- Job: closes the rear and the left side of a robot's pedestal and holds its connections. Four posts inside carry the robot.
- Datum: pedestal axis at floor level; positions as seen from behind.
- Floor and top plates: 712 mm square with cut corners, at heights 0–20 and 670–690. The finished pedestal is 720 square with 110 mm corner chamfers. A second shell closes the other two sides. Both shells are welded to the two plates and to each other.
- Door: 400 × 500 plate centred at height 400, with M6 screws at 188 left and right, at heights 162, 400 and 638. A motor of 110 × 110 × 260 must pass.
- At height 85: two sockets at ±73 (bodies 108 × 34, M4 screws at ±65, ±16); an air fitting of 21 mm thread at 168 right; a battery at 195 left (body 42 × 62, M4 screws 42 above and below).
- Dry, dusty hall. 150 a year.

The shell carries little, so it is 4 mm S235 sheet, laser-cut with all its openings and then bent on the brake. Four 45° bends with a 6 mm inner radius wrap it round two sides. Both ends lie halfway across a corner chamfer, so the seams to the other shell run down flat faces and stay clear of the door and sockets.

The thickness also serves the connections: M4 screws get nearly six turns of thread straight in the sheet, without nuts behind.

The door opening is 350 × 450 mm, which the door overlaps by 25 mm all round and which passes the motor easily. M6 needs more thread than the sheet gives, so the six door holes are 8.7 mm, for clinch nuts. The cut-outs for sockets and battery are 2 to 4 mm larger than the bodies.

The model, in CadQuery:

```python
"""Rear shell."""

import cadquery as cq


def corners(x, y):
    return [(x, y), (-x, y), (-x, -y), (x, -y)]


PEDESTAL_W, PEDESTAL_H, PEDESTAL_CHAMFER = 720, 690, 110
SHELL_T = 4
SHELL_R = 6
DOOR_W = 400
DOOR_H = 500
DOOR_Z = 400
DOOR_LAP = 25
DOOR_SPOTS = corners(188, 238) + [(188, 0), (-188, 0)]
CLINCH_NUT = {5: (6.4, 8.7, 2), 6: (8.7, 11, 4)}  # self-clinching: shank, body, height
PANEL_Z = 85  # sockets and battery sit in the shell, under the door
SOCKET_AT, SOCKET_CUT, SOCKET_SCREWS = [(-73, 0), (73, 0)], (112, 36), (65, 16)  # Han 24B panel housings
AIR_INLET_AT, AIR_INLET_D = (168, 0), 21  # G1/2 bulkhead
BATTERY_AT, BATTERY_CUT, BATTERY_SCREWS = (-195, 0), (46, 66), 42  # it is changed from outside
PANEL_CUTS = [(at, SOCKET_CUT) for at in SOCKET_AT] + [(BATTERY_AT, BATTERY_CUT)]
SOCKET_SPOTS = [(x + u, y + v) for x, y in SOCKET_AT for u, v in corners(*SOCKET_SCREWS)]
BATTERY_SPOTS = [(BATTERY_AT[0], BATTERY_AT[1] + v) for v in (-BATTERY_SCREWS, BATTERY_SCREWS)]

DOOR_FACE, PANEL_FACE = (
    cq.Plane(origin=(-PEDESTAL_W / 2, 0, z), xDir=(0, -1, 0), normal=(-1, 0, 0)) for z in (DOOR_Z, PANEL_Z)
)
DOOR_OPENING = (DOOR_W - 2 * DOOR_LAP, DOOR_H - 2 * DOOR_LAP)


def window(face, at, size, r):
    """A cutter for a rounded rectangular opening through the sheet."""
    return cq.Workplane(face).center(*at).rect(*size).extrude(-SHELL_T).edges("|X").fillet(r)


def drills(face, spots, d):
    """Cutters for round holes through the sheet."""
    return cq.Workplane(face).pushPoints(spots).circle(d / 2).extrude(-SHELL_T)


# Half of the skirt, round the -x and +y sides; the seams lie in two chamfers.
half = (
    cq.Workplane("XY")
    .polyline([(-PEDESTAL_W, -PEDESTAL_W), (PEDESTAL_W, PEDESTAL_W), (-PEDESTAL_W, PEDESTAL_W)])
    .close()
    .extrude(PEDESTAL_H)
)
shell = (
    cq.Workplane("XY")
    .box(PEDESTAL_W, PEDESTAL_W, PEDESTAL_H, centered=(True, True, False))
    .edges("|Z")
    .chamfer(PEDESTAL_CHAMFER)
    .edges("|Z")
    .fillet(SHELL_R + SHELL_T)
    .faces("<Z or >Z")
    .shell(-SHELL_T)
    .intersect(half)
)

shell = shell.cut(window(DOOR_FACE, (0, 0), DOOR_OPENING, 15))
for at, size in PANEL_CUTS:
    shell = shell.cut(window(PANEL_FACE, at, size, 3))

shell = (
    shell.cut(drills(DOOR_FACE, DOOR_SPOTS, CLINCH_NUT[6][0]))
    .cut(drills(PANEL_FACE, SOCKET_SPOTS + BATTERY_SPOTS, 4))  # M4
    .cut(drills(PANEL_FACE, [AIR_INLET_AT], AIR_INLET_D + 0.5))
)

result = shell
```
